A steering shaft under a robotic mower needs a splash guard below its lip seal. The shaft's foot is 21 mm across and 8.5 mm high, with a 0.5 mm chamfer at its top edge; above it the shaft is 14 mm. Measured from the foot's underside, the seal begins at 10 mm, in a 30 mm bore that opens at 8 mm. The foot stands in a round recess of the fork, 24 mm across and 0.2 to 0.45 mm deep. A 4 mm cable enters the foot from one side, with its centre at 2.5 mm, through a slot 5 mm wide and 7 mm high. Sealant is injected there later with a needle. The guard turns with the shaft and must not rub on the seal or its housing. It goes on from above, before the bearings. It carries no load, but sees wet grass and grit. 30,000 a year.

With no load to carry, this is a thin cap that simply lies on the foot. Acetal takes up little water, so a close fit stays free, and moulding gives the shape in one shot.

The wall is about 1 mm. The cap has 0.1 mm of play on the foot and 0.2 mm round the 14 mm shaft. Its top is at 9.5 mm, which leaves 0.5 mm to the seal. The rim ends 0.2 mm above the fork's seat and is 23.4 mm across, which leaves 0.3 mm to the recess's edge all round.

The inside corner has a 0.5 mm radius, which the foot's chamfer clears; the outside has 1.5 mm, which keeps the wall even. The notch for the cable is 6 mm wide at the rim and ends at 7 mm, so the needle has 2.5 mm above the cable. Its sides lean 4 degrees, so the mould can shut on them without a slide.

CAD program (FreeCAD, mm):

```python
"""Collar. A splash cap that lies on the shaft's foot, under the seal; its notch straddles the cable."""

import math

import FreeCAD as App
import Part
from FreeCAD import Vector

STEER_SEAL = (14, 30, 7)
COLLAR_D, COLLAR_T, COLLAR_GAP = 23.2, 1, 0.2
COLLAR_ROOT_R, NOTCH_W, NOTCH_DRAFT = COLLAR_T / 2, 6, 4  # its inside corner, and the notch for the cable
FOOT_D = 21
FOOT_H = 8.5
SLOT_LOW = 7


def rounded(*corners):
    """A polygon from (x, z, corner radius)."""
    points = [Vector(x, 0, z) for x, z, radius in corners]
    bends = []
    for i, (x, z, radius) in enumerate(corners):
        p = points[i]
        if not radius:
            bends.append((p,))
            continue
        a = (points[i - 1] - p).normalize()
        b = (points[(i + 1) % len(points)] - p).normalize()
        half = a.getAngle(b) / 2
        reach = radius / math.tan(half)
        middle = p + (a + b).normalize() * (radius / math.sin(half) - radius)
        bends.append((p + a * reach, middle, p + b * reach))
    edges = []
    for i, bend in enumerate(bends):
        edges.append(Part.LineSegment(bends[i - 1][-1], bend[0]).toShape())
        if len(bend) == 3:
            edges.append(Part.Arc(*bend).toShape())
    return Part.Face(Part.Wire(edges))


def collar_notch():
    low = NOTCH_W / 2
    high = low - SLOT_LOW * math.tan(math.radians(NOTCH_DRAFT))
    outline = Part.makePolygon([Vector(0, -low, 0), Vector(0, low, 0), Vector(0, high, SLOT_LOW),
                                Vector(0, -high, SLOT_LOW), Vector(0, -low, 0)])
    return Part.Face(outline).extrude(Vector(COLLAR_D, 0, 0))


grip, hole, top = FOOT_D / 2 + 0.1, STEER_SEAL[0] / 2 + 0.2, FOOT_H + COLLAR_T
profile = rounded((grip + 0.2, COLLAR_GAP, 0), (COLLAR_D / 2 + 0.1, COLLAR_GAP, 0), (COLLAR_D / 2 - 0.1, top, COLLAR_ROOT_R + COLLAR_T), (hole, top, 0), (hole, FOOT_H, 0),
                  (grip, FOOT_H, COLLAR_ROOT_R), (grip + 0.08, 1, 0))
collar = profile.revolve(Vector(0, 0, 0), Vector(0, 0, 1), 360)
collar = collar.cut(collar_notch())

result = collar
Part.show(result)
```
